- Closes the inner end of a robot's wheel motor, carries the rotor's rear bearing and the brake.
- Datum: motor housing's end face, inboard positive.
- Housing: 114 mm outside, 85 mm bore, six M5 threads on a 100 mm circle; the winding begins at -4 mm.
- Wheel leg: face at 4 mm, bore 70 mm. The M5 screws pass through leg and shield.
- Bearing 12 x 21 x 5 mm at 1 to 6 mm; it must be free to slide, pushed outboard by a wave washer that needs 0.8 mm.
- Brake, 56 mm across, 2 N m: face at 8 mm, three M3 on a 48 mm circle.
- Four motor leads in sleeves for 5 mm holes.
- Load through the joint: 2.9 kN wheel load, 2 kN sideways at the tyre, 100 mm below the axis.
- 160 a year.

Everything here must share one axis: housing, bearing, leg and brake. That makes it a turned part, in 6061, with the bearing seat and the housing spigot cut in one chucking.

A 114 mm flange, 4 mm thick, is clamped between housing and leg by the six M5. A spigot of 84.96 mm, 3 mm long, centres it in the housing and stops 1 mm short of the winding. On the other side a 69.94 mm spigot enters the leg's bore by 4 mm. If the clamping slipped, 2.9 kN on that spigot would press only about 12 MPa.

The middle is 7 mm thick, which gives the brake's M3 screws full threads. The bearing seat is 21.02 mm, a sliding fit, and 5.8 mm deep: 5 for the bearing and 0.8 for the washer. A lip with an 18.5 mm opening backs the washer and lets the shaft through. Four 5 mm holes on a 62 mm circle take the leads, outside the brake's rim.

The model, in build123d:

```python
"""End shield. Here z runs outboard from the tyre's middle: the housing's end face, the brief's datum, is at z = -46."""

import math
from build123d import *

UP = (0, 0, 1)
CLEAR = {3: 3.4, 4: 4.5, 5: 5.5, 6: 6.6, 8: 9, 10: 11}


def polar(circle, count, start=0):
    return [(circle / 2 * math.cos(a), circle / 2 * math.sin(a)) for a in (math.radians(start + 360 * k / count) for k in range(count))]


HOUSING_D = 114
HOUSING_IN = -46
SHIELD_T = 4
STATOR_D = 85
STATOR_Z = (-42, -16)
DRIVE_SCREWS = polar(100, 6)
BRAKE_SCREWS = polar(48, 3, 30)
ROTOR_SEAT = 21
ROTOR_BEARING_W = 5
ROTOR_BEARINGS_Z = (STATOR_Z[1], -52)
SHIELD_BACK = -54
LEG_BORE = 70
LEG_IN = HOUSING_IN - SHIELD_T
LEAD_HOLES = polar(62, 18)[3:7]  # three phases of 1.5 mm2, and the thermistor's pair
ROTOR_SLIP, WAVE_ROOM = 0.02, 0.8


def at(points, normal):
    """Places on a face, with z pointing out of it."""
    across = (0, 1, 0) if normal[0] else (1, 0, 0)
    return [Location(Plane(origin=p, x_dir=across, z_dir=normal)) for p in points]


def on_z(points, z, normal=UP):
    return at([(x, y, z) for x, y in points], normal)


def half_section(*points):
    """The sketch of a round piece from (diameter, z) or (diameter, z, chamfer) corners."""
    flat, corners = [Vector(p[0] / 2, p[1]) for p in points], []
    for k, p in enumerate(points):
        here = flat[k]
        corners += [here + (other - here).normalized() * p[2] for other in (flat[k - 1], flat[(k + 1) % len(flat)])] if len(p) > 2 else [here]
    return Plane.XZ * Face(Wire.make_polygon(corners))


def turn(*points, mode=Mode.ADD):
    revolve(half_section(*points), Axis.Z, mode=mode)


def cut_round(places, *points):
    tool = Solid.revolve(half_section(*points), 360, Axis.Z)
    add([place * tool for place in places], mode=Mode.SUBTRACT)


def holes(places, d, depth):
    cut_round(places, (0, 0), (d, 0), (d, -depth), (0, -depth))


seat, face = ROTOR_BEARINGS_Z[1] - WAVE_ROOM, ROTOR_BEARINGS_Z[1] + ROTOR_BEARING_W
with BuildPart() as shield:
    turn((18.5, SHIELD_BACK), (LEG_BORE - 0.06, SHIELD_BACK, 0.5), (LEG_BORE - 0.06, LEG_IN), (HOUSING_D, LEG_IN, 0.5), (HOUSING_D, HOUSING_IN, 0.5), (STATOR_D - 0.04, HOUSING_IN), (STATOR_D - 0.04, HOUSING_IN + 3, 0.5),
         (STATOR_D - 9, HOUSING_IN + 3), (STATOR_D - 9, face), (ROTOR_SEAT + ROTOR_SLIP, face, 0.4), (ROTOR_SEAT + ROTOR_SLIP, seat), (18.5, seat))
    holes(on_z(DRIVE_SCREWS, HOUSING_IN), CLEAR[5], SHIELD_T)
    holes(on_z(BRAKE_SCREWS, face), 3, face - SHIELD_BACK)
    holes(on_z(LEAD_HOLES, face), 5, face - SHIELD_BACK)

result = shield.part
```
